Operators refill a screw hopper about once an hour, through an opening in the flat top of the feeder's sheet case. It needs a lid that comes off without tools and keeps dirt out.

The opening is 90 x 150, with corner radii of 6, in sheet 1.5 thick. From its centre the flat top runs at least 64 along the short direction and 127 along the long one. The hopper's rim lies 18 below the top surface.

The feeder stands still inside a cabinet, though a small vibrating drive works in it, so the lid must not wander. There is no load beyond its own weight. Quantity: 30 a year.

A lid that simply rests needs a rim to lie on the case and a plug to keep it in place. Both come out of one 6 mm ABS sheet, milled on a vacuum plate; 30 a year wouldn't pay for a mould.

The rim is 2 thick and 112 x 226, so it laps the opening by 11 mm on the long edges and 38 mm at the ends, and stays on the flat. Its corners have a 4 mm radius.

The plug is 89 x 149, with the opening's own corner radius of 6. With 0.5 mm of play all round it drops in easily, yet vibration can't move it further than that. It reaches 4 mm down, 2.5 mm past the sheet, and stays 14 mm above the hopper's rim.

The lid is lifted by a small bought pull knob, 9 in diameter and 11 high. Its M4 stud is screwed into a tapped hole through the middle, and fills it. A plain 25 mm finger hole would save the knob, but it would open straight into the hopper, and anything smaller than 25 mm could drop among the screws, coarse dirt as well as dust. The stud is 8 mm long, so it ends 2 mm below the plug, 12 mm above the hopper's rim.

CAD program (build123d, mm):

```python
"""Feeder lid."""

from build123d import *

LID = (112, 226)
FILLER = (90, 150)


def about(size, middle=0):
    return middle - size / 2, middle + size / 2


def block(xs, ys, zs, radius=0, mode=Mode.ADD):
    """A block between two values of x, y and z, its upright edges rounded."""
    with BuildPart(mode=Mode.PRIVATE) as lump:
        with Locations((min(xs), min(ys), min(zs))):
            Box(*(max(v) - min(v) for v in (xs, ys, zs)), align=Align.MIN)
        if radius:
            fillet(lump.edges().filter_by(Axis.Z), radius)
    add(lump.part, mode=mode)


def plugged_lid(size, opening):
    block(about(size[0]), about(size[1]), (0, 2), 4)
    block(about(opening[0] - 1), about(opening[1] - 1), (-4, 0), 6)


with BuildPart() as lid:
    plugged_lid(LID, FILLER)
    Hole(2)  # M4, filled by the pull knob's stud

result = lid.part
```
